The front plate of an under-oil load-break switch hangs the whole mechanism on a brass gland in the tank wall, and also stops the operating handle. Take the shaft's axis and the back face of the gland's 60 mm flange as datum.

- A spigot on the gland, 24 mm across, stands 4.5 mm behind that face. The crank turns directly behind the spigot.
- Four M6 screws on a 94 mm square tie the frame together through 12 mm spacers. Their heads lie in the 9 mm between the datum and the tank wall.
- A 10 mm pin on the crank, 47 mm from the axis, must travel exactly 90°, from 56° to 146° measured from a side of the screw square.

At either end the hot stick may put 15 N·m on the shaft and a spring adds 4 N·m, and the pin then bears on your part. It stays under mineral oil for life. Make 2,000 a year.

One flat plate does both jobs: it joins gland to frame, and a curved slot in it stops the crank's pin. Laser cutting puts slot, bore and screw holes in one setting, so the 90° doesn't depend on assembly.

S235 is enough. At the stop the pin presses with 19/0.047 = 404 N, which over 10 × 4 mm is 10 MPa. Steel can also be silver brazed to the brass gland; the 24.2 mm bore leaves 0.1 mm a side for the braze.

The plate is 4 mm thick, so the 4.5 mm spigot stands 0.5 mm proud and the crank runs clear of the plate.

The slot is 11 mm wide, 0.5 mm a side round the pin, so only its ends touch. Those ends are placed to stop the pin's centre at 56° and 146°.

A 114 mm square with 10 mm corners leaves 4.5 mm of steel outside the slot and puts 10 mm round each 6.6 mm screw hole's centre.

CAD program (FreeCAD, mm):

```python
"""Switch base."""

import math
import FreeCAD as App
import Part
from FreeCAD import Vector

GLAND_SPIGOT_D = 24
FRAME_SIDE, FRAME_T, POST_PITCH = 114, 4, 94
TOGGLE_R = 47
TOGGLE_PIN_D = 10
HANDLE_THROW = 90
CRANK_SHUT = 146
CLEAR = {4: 4.5, 5: 5.5, 6: 6.6, 8: 9, 10: 11, 12: 14}


def polar(radius, angle):
    """The point at a radius and an angle in degrees."""
    a = math.radians(angle)
    return Vector(radius * math.cos(a), radius * math.sin(a), 0)


def stop_slot(start, throw):
    """The slot at whose ends a toggle pin stops."""
    play = 0.5
    short = math.degrees(play / TOGGLE_R)
    first, last = start + short, start + throw - short
    middle = (first + last) / 2
    r = TOGGLE_PIN_D / 2 + play
    inner, outer = TOGGLE_R - r, TOGGLE_R + r
    first_tip = polar(TOGGLE_R, first) + polar(r, first - 90)
    last_tip = polar(TOGGLE_R, last) + polar(r, last + 90)
    edges = [
        Part.Arc(polar(outer, first), polar(outer, middle), polar(outer, last)).toShape(),
        Part.Arc(polar(outer, last), last_tip, polar(inner, last)).toShape(),
        Part.Arc(polar(inner, last), polar(inner, middle), polar(inner, first)).toShape(),
        Part.Arc(polar(inner, first), first_tip, polar(outer, first)).toShape(),
    ]
    return Part.Face(Part.Wire(edges))


hole = GLAND_SPIGOT_D + 0.2
slot = stop_slot(CRANK_SHUT - HANDLE_THROW, HANDLE_THROW)

plate = Part.makeBox(FRAME_SIDE, FRAME_SIDE, FRAME_T, Vector(-FRAME_SIDE / 2, -FRAME_SIDE / 2, 0))
corners = [e for e in plate.Edges if e.BoundBox.ZLength > FRAME_T / 2]
plate = plate.makeFillet((FRAME_SIDE - POST_PITCH) / 2, corners)

plate = plate.cut(Part.makeCylinder(hole / 2, FRAME_T))
plate = plate.cut(slot.extrude(Vector(0, 0, FRAME_T)))
for x in (-POST_PITCH / 2, POST_PITCH / 2):
    for y in (-POST_PITCH / 2, POST_PITCH / 2):
        plate = plate.cut(Part.makeCylinder(CLEAR[6] / 2, FRAME_T, Vector(x, y, 0)))

result = plate
Part.show(result)
```
